The body of a servo electric cylinder guides a piston and joins the two end pieces. Datum: front end face and bore axis; y is up.

- Piston: 39.4 mm across, 58 long, bands for a 40 mm bore, 90 mm total travel.
- Two guide blocks on the piston, 7.92 mm wide, reach 22.6 mm above and below the axis. They must not turn under 3.81 N m.
- End spigots: 39.96 mm across, 9 long in front and 6 behind, each with a buffer 1.5 mm proud.
- Flat gaskets, 43 to 48 mm across, seal both ends.
- Four M5 tie rods on a 40 mm square clamp with 14 kN.
- A 2.5 mm dowel enters each end by 4 mm at (21.8, 14.8).
- On the +x side: M5 vent at 20 mm, M8 x 1 grease port at 128.5 mm.
- Switches for 4 mm C-slots on every side; air must pass the piston.
- A motor's underside comes down to 38.5 mm above the axis.
- 400 a year, dusty workshops.

The travel, piston, spigots and proud buffers add up to 90 + 58 + 15 + 3 = 166 mm, which is the length. Switch slots on every side run the full length and are undercut, so I extrude the section in 6063-T6 and then machine only the ends, the bore, the guide grooves and small holes.

The outside is 50 mm square. Two C-slots in each face, 20 mm apart, leave 2.8 mm of wall to the 40 mm bore. The bore runs right through, so one diameter guides the piston and centres both ends. Grooves 8 mm wide, reaching 22.8 mm from the axis, hold the guide blocks with 0.08 mm of side play and stay under the gaskets. Shallower side grooves pass the air.

The tie rods run in 6 mm ways inside the corners. Their 14 kN on about 870 mm² of section at the grease port gives 16 MPa. Dowel holes are 2.6 mm and 5 deep, for a slip fit.

The model, in CadQuery:

```python
"""Barrel."""

import math
import cadquery as cq

SPARE = 5
LEAD_IN = 0.5  # chamfer at the bore's ends, and corner radius of the side grooves
EDGE_BREAK = 0.3
DRILL_POINT = 140
BARREL_W, BARREL_L, BARREL_R = 50, 166, 5
BORE = 40  # runs right through: it guides the piston and centres both end pieces
SLOT_SPAN, SLOT_MOUTH = 20, 3  # two switch slots in each face
SLOT_D, SLOT_DEPTH = 4.2, 4.3  # 4 mm C-slot, for cylinder switches that drop in from above
FLUTE_SPAN, FLUTE_W, FLUTE_DEPTH = 27.5, 2.5, 1
GUIDE_W, GUIDE_REACH = 8, 22.8  # anti-rotation grooves above and below
AIRWAY_W, AIRWAY_REACH = 9, 21.4  # side grooves that let air past the piston
TIE_SPAN = 40
TIE_WAY_D = 6
DOWEL_SLIP_D = 2.6
DOWEL_HOLE_DEPTH = 5
BARREL_DOWEL = (21.8, 14.8)
VENT_M, VENT_AT, PLUG_M = 5, 20, 8  # vent and grease plug on the +x side; the plug's hole passes a grease gun's pointed nozzle
BUFFER_T = 3
BUFFER_SEAT = 1.5
BLOCK_L = 20
BLOCK_SPIGOT_L = 6
PISTON_L = 58
PISTON_NUT_AT = 14
NUT_L = 38
BLOCK_X = -BLOCK_L
BARREL_X = BLOCK_X - BARREL_L
REAR_BUFFER_X = BLOCK_X - BLOCK_SPIGOT_L + BUFFER_SEAT - BUFFER_T
PISTON_X = REAR_BUFFER_X - SPARE - PISTON_L
NUT_MID = PISTON_NUT_AT + NUT_L / 2  # from the piston's front
GREASE_AT = PISTON_X + NUT_MID - BARREL_X  # from the barrel's front


def revolved(*points):
    """The solid of revolution about z, through (diameter, z) points."""
    return (
        cq.Workplane("XZ")
        .polyline([(d / 2, z) for d, z in points])
        .close()
        .revolve(360, (0, 0, 0), (0, 1, 0))
    )


def point_length(d):
    return d / 2 / math.tan(math.radians(DRILL_POINT / 2))


def blind_hole(d, depth):
    """A drilled hole from z = 0 downward, with a chamfered mouth."""
    return revolved((0, 0), (d + 2 * EDGE_BREAK, 0), (d, -EDGE_BREAK), (d, -depth), (0, -depth - point_length(d)))


def barrel_profile():
    """The extruded profile, before the bore."""
    face = BARREL_W / 2
    slot_x = face - SLOT_DEPTH + SLOT_D / 2
    flute_x = face - FLUTE_DEPTH + FLUTE_W / 2

    # slots and flutes of one face
    side = (
        cq.Workplane("XY")
        .pushPoints([(slot_x, SLOT_SPAN / 2), (slot_x, -SLOT_SPAN / 2)])
        .circle(SLOT_D / 2)
        .extrude(BARREL_L)
        .pushPoints([(slot_x + SLOT_DEPTH / 2, SLOT_SPAN / 2), (slot_x + SLOT_DEPTH / 2, -SLOT_SPAN / 2)])
        .rect(SLOT_DEPTH, SLOT_MOUTH)
        .extrude(BARREL_L)
        .pushPoints([(flute_x, FLUTE_SPAN / 2), (flute_x, -FLUTE_SPAN / 2)])
        .circle(FLUTE_W / 2)
        .extrude(BARREL_L)
    )
    guides = cq.Workplane("XY").rect(GUIDE_W, 2 * GUIDE_REACH).extrude(BARREL_L)
    airways = cq.Workplane("XY").rect(2 * AIRWAY_REACH, AIRWAY_W).extrude(BARREL_L).edges("|Z").fillet(LEAD_IN)
    tie_ways = cq.Workplane("XY").rarray(TIE_SPAN, TIE_SPAN, 2, 2).circle(TIE_WAY_D / 2).extrude(BARREL_L)

    profile = cq.Workplane("XY").rect(BARREL_W, BARREL_W).extrude(BARREL_L).edges("|Z").fillet(BARREL_R)
    for angle in (0, 90, 180, 270):
        profile = profile.cut(side.rotate((0, 0, 0), (0, 0, 1), angle))
    return profile.cut(guides).cut(airways).cut(tie_ways)


PORTS = ((VENT_M, VENT_AT), (PLUG_M, GREASE_AT))  # thread, place

bore = revolved(
    (0, 0),
    (BORE + 2 * LEAD_IN, 0),
    (BORE, LEAD_IN),
    (BORE, BARREL_L - LEAD_IN),
    (BORE + 2 * LEAD_IN, BARREL_L),
    (0, BARREL_L),
)
dowel_hole = blind_hole(DOWEL_SLIP_D, DOWEL_HOLE_DEPTH)

barrel = (
    barrel_profile()
    .cut(bore)
    .cut(dowel_hole.rotate((0, 0, 0), (1, 0, 0), 180).translate((*BARREL_DOWEL, 0)))
    .cut(dowel_hole.translate((*BARREL_DOWEL, BARREL_L)))
)
for m, z in PORTS:
    port = cq.Workplane("YZ", origin=(BARREL_W / 2, 0, z)).circle(m / 2).extrude(-(BARREL_W - BORE) / 2)
    barrel = barrel.cut(port)

result = barrel
```
